An upright wall between the food chamber (left) and the payment and mains space (right) of a vending machine. 200 a year. Datum: cabinet's front left corner on the floor; x right, y back, z up.

- Left face at x = 826 mm. Stands on a shelf at z = 352 and meets a frame rail's underside at z = 1763.8.
- A sponge door seal, 16 wide, sticks to its front at y = 36, x = 829 to 845. Shutting squeezes it 3 mm.
- The payment door's tongue starts at x = 856 and reaches back to y = 67. That door swings forward about an upright axis at x = 985, y = 17.
- Lock axis along y at x = 808, z = 1180. Its cam, 6 thick (y = 49 to 55 with the door home), 24 wide and reaching 64, turns from hanging down to pointing right, through this wall. It must pull the door home.
- Chamber liner: flange at y = 270 to 298, holes at y = 287, z = 700, 1150 and 1600.
- Door switch: one screw at y = 52, z = 1400.
- Breaker bracket welded on at y = 190 to 225.

One folded sheet does it: 1.5 mm DC01, cut by laser, bent once, welded in and powder coated. The wall runs back to y = 310, which covers the liner's flange. At the front a 20 mm lip turns right. Its bend ends at x = 829, just where the seal begins, and its edge at x = 846 is 10 mm clear of the tongue while the payment door is shut. As that door swings, the tongue's rear corner moves on a radius of √(129² + 50²) = 138.4 mm and passes the lip at x = 848, so only 2 mm is left and the lip can't grow.

The lock's slot does the pulling. Where the cam enters, from 68 to 14 mm below the lock's axis, the slot is 10.8 mm wide. Its front edge then ramps back by 4 mm, more than the seal's 3 mm squeeze, so turning the key draws the door home. At the top the slot is 6.8 mm wide and leaves the 6 mm cam 0.4 mm on each side.

Liner and switch are held by tapping screws in 3.3 mm holes, so nothing has to be reached from the mains side.

The model, in build123d:

```python
"""Partition."""

from build123d import *

X, Y, Z = Vector(1, 0, 0), Vector(0, 1, 0), Vector(0, 0, 1)
CUT = Mode.SUBTRACT
TAPPING_PILOT = 3.3


def at(point, way=Z, across=None):
    """A seat: its z axis points along way, out of the face that a screw's head bears on."""
    return Location(Plane(origin=point, z_dir=way, x_dir=across))


def raised(seats, by):
    return [s * Pos(0, 0, by) for s in seats]


HEIGHT = 1800
SKIN = 1.2
WALL = 1.5
HINGE_PLATE_T = 5
ROOF_Z = HEIGHT - HINGE_PLATE_T
FRONT_Y = 36
TUBE = 30
TOP_Z = ROOF_Z - SKIN - TUBE / 2
SHELF_Z = 352
PARTITION_X, PARTITION_LIP, PARTITION_BACK = 826, 20, 310
LOCK = Pos(808, 0, 1180)
CAM_Y = 49
CAM_T = 6
CAM_W = 24
CAM_L = 64
CAM_PLAY = 0.4
CAM_RAMP = 4
RIGHT_LINER_Y = 270
LINER_SIDE_SCREWS = [at((PARTITION_X - WALL, RIGHT_LINER_Y + 17, z), -X) for z in (700, 1150, 1600)]
DOOR_SENSOR = at((PARTITION_X, 52, 1400), -X, -Z)


def prism(axis, sketch, start, end, mode=Mode.ADD):
    plane, way = {"x": (Plane.YZ, X), "y": (Plane.XZ, Y), "z": (Plane.XY, Z)}[axis]
    extrude(Pos(way * start) * (plane * sketch), amount=end - start, dir=way, mode=mode)


def rods(seats, d, z0, z1, mode=Mode.ADD):
    with Locations(*raised(seats, (z0 + z1) / 2)):
        Cylinder(d / 2, abs(z1 - z0), mode=mode)


def holes(seats, d, z0=-10, z1=10):
    rods(seats, d, z0, z1, CUT)


def polygon(points, radii=()):
    """A closed outline; radii pairs corners with their rounding."""
    with BuildSketch() as s:
        with BuildLine():
            Polyline(*points, close=True)
        make_face()
        for corner, r in radii:
            fillet(s.vertices().sort_by_distance(Vector(corner))[0], r)
    return s.sketch


def bent_section(points, t, r=None):
    """Folded sheet, with right angles; points run along the face that is the outside of the first bend."""
    points, r = [Vector(p) for p in points], r or t
    ways = [(b - a).normalized() for a, b in zip(points, points[1:])]
    turns = [a.cross(b).Z for a, b in zip(ways, ways[1:])]
    inward = [Z.cross(w) * t * turns[0] for w in ways]
    other = [p + v for p, v in zip(points, [inward[0], *(a + b for a, b in zip(inward, inward[1:])), inward[-1]])]
    radii = [pair for p, q, turn in zip(points[1:], other[1:], turns) for pair in zip((p, q), (r + t, r) if turn * turns[0] > 0 else (r, r + t))]
    return polygon(points + other[::-1], radii)


def fold(axis, points, t, start, end, r=None):
    prism(axis, bent_section(points, t, r), start, end)


def cam_slot(low, ramp, side):
    """A slot for the lock's cam, about the lock's axis. One edge is a ramp between two heights, which draws a door home against its seal."""
    ramped, plain = (CAM_Y + CAM_T / 2 + s * side * (CAM_T / 2 + CAM_PLAY) for s in (1, -1))
    top, wide = CAM_W / 2 + 2, ramped + side * CAM_RAMP
    points = [(plain, top), (plain, low), (wide, low), (wide, ramp[0]), (ramped, ramp[1]), (ramped, top)]
    return polygon(points, [(points[k], 1) for k in (0, 1, 2, 5)])


with BuildPart() as p:
    fold("z", [(PARTITION_X + PARTITION_LIP, FRONT_Y), (PARTITION_X, FRONT_Y), (PARTITION_X, PARTITION_BACK)], WALL, SHELF_Z, TOP_Z - TUBE / 2)
    prism("x", Pos(0, LOCK.position.Z) * cam_slot(-CAM_L - 4, (-14, 2), -1), PARTITION_X, PARTITION_X + WALL, CUT)
    holes([*LINER_SIDE_SCREWS, DOOR_SENSOR], TAPPING_PILOT)

result = p.part
```
